In each wheel of a small rover, a gear motor's shaft must turn the rim. We need the piece that joins them, 80 a year. Heights run outward from the rim's seat, z = 0.

1. Shaft: 10 mm, ending at z = -2. Its key is 3 mm wide, stands 6.2 mm from the axis and runs from z = -11 to -2.5.
2. The motor's fixed end wall is at z = -12.5.
3. Rim seat: a ring from 66 to 85.6 mm diameter, with five M3 threads on a 72 mm circle.
4. A cover disc clamps the piece at z = 1.5. Its 9.9 mm boss reaches in to z = -1.5 and must be centred on the shaft's axis.
5. An O-ring of 80 mm bore and 2 mm cord lies on the rim seat, round the piece, and needs an inner wall.
6. Torque: 4.5 N m at most, both ways. Bearings carry the wheel's load.

The key decides the material. At a radius of 5 mm, 4.5 N m is 900 N, on a key side 8.5 mm long and about 1.2 mm high: some 88 MPa, again and again in both directions. I take 7075-T6, hard anodised.

It is turned from bar with the hub first, and the keyway is broached. The hub is 18 mm across, which leaves 2.6 mm over the keyway, and ends at z = -11.5, 1 mm short of the motor's wall. The 10 mm bore runs right through, so the same bore centres the cover disc's boss.

The plate is 1.5 mm thick, as the clamping faces ask, and 80 mm across, so its edge backs the O-ring. Five 3.4 mm holes let the cover's screws pass into the rim. Between them five 22 mm windows take out metal. The webs left are 5.6 mm wide and carry 4.5 / 0.019 / 5 = 47 N each, about 6 MPa in shear.

The model, in FreeCAD:

```python
"""Drive flange."""

import math
import FreeCAD as App
import Part
from FreeCAD import Vector

CLEARANCE = {2.5: 2.9, 3: 3.4, 4: 4.5}
LEAD_IN = 0.5
DISC_Z = 79
DISC_SCREWS = 5
DISC_SCREW_R = 36
FLANGE_D = 80
FLANGE_T = 1.5
FLANGE_HUB_D = 18
FLANGE_HUB_Z = 66
FLANGE_WINDOW_D = 22
FLANGE_WINDOW_R = 23.5
MOTOR_SHAFT_D = 10
KEY_W = 3  # DIN 6885
KEYWAY_R = 6.4


def sin(angle):
    return math.sin(math.radians(angle))


def cos(angle):
    return math.cos(math.radians(angle))


def circle_of(radius, count, start=0):
    return [(radius * cos(start + 360 * k / count), radius * sin(start + 360 * k / count)) for k in range(count)]


def block(x, y, z):
    return Part.makeBox(x[1] - x[0], y[1] - y[0], z[1] - z[0], Vector(x[0], y[0], z[0]))


def rod(d, z0, z1, x=0, y=0):
    return Part.makeCylinder(d / 2, z1 - z0, Vector(x, y, z0))


hub = FLANGE_HUB_Z + FLANGE_T - DISC_Z
flange = rod(FLANGE_D, 0, FLANGE_T)
flange = flange.fuse(rod(FLANGE_HUB_D, hub, 0)).removeSplitter()
flange = flange.cut(rod(MOTOR_SHAFT_D, hub, FLANGE_T))
flange = flange.cut(Part.makeCone(MOTOR_SHAFT_D / 2 + LEAD_IN, MOTOR_SHAFT_D / 2, LEAD_IN, Vector(0, 0, hub)))
flange = flange.cut(block((0, KEYWAY_R), (-KEY_W / 2, KEY_W / 2), (hub, FLANGE_T)))
for x, y in circle_of(DISC_SCREW_R, DISC_SCREWS):
    flange = flange.cut(rod(CLEARANCE[3], 0, FLANGE_T, x, y))
for x, y in circle_of(FLANGE_WINDOW_R, DISC_SCREWS, 180 / DISC_SCREWS):
    flange = flange.cut(rod(FLANGE_WINDOW_D, 0, FLANGE_T, x, y))

result = flange.removeSplitter()
Part.show(result)
```
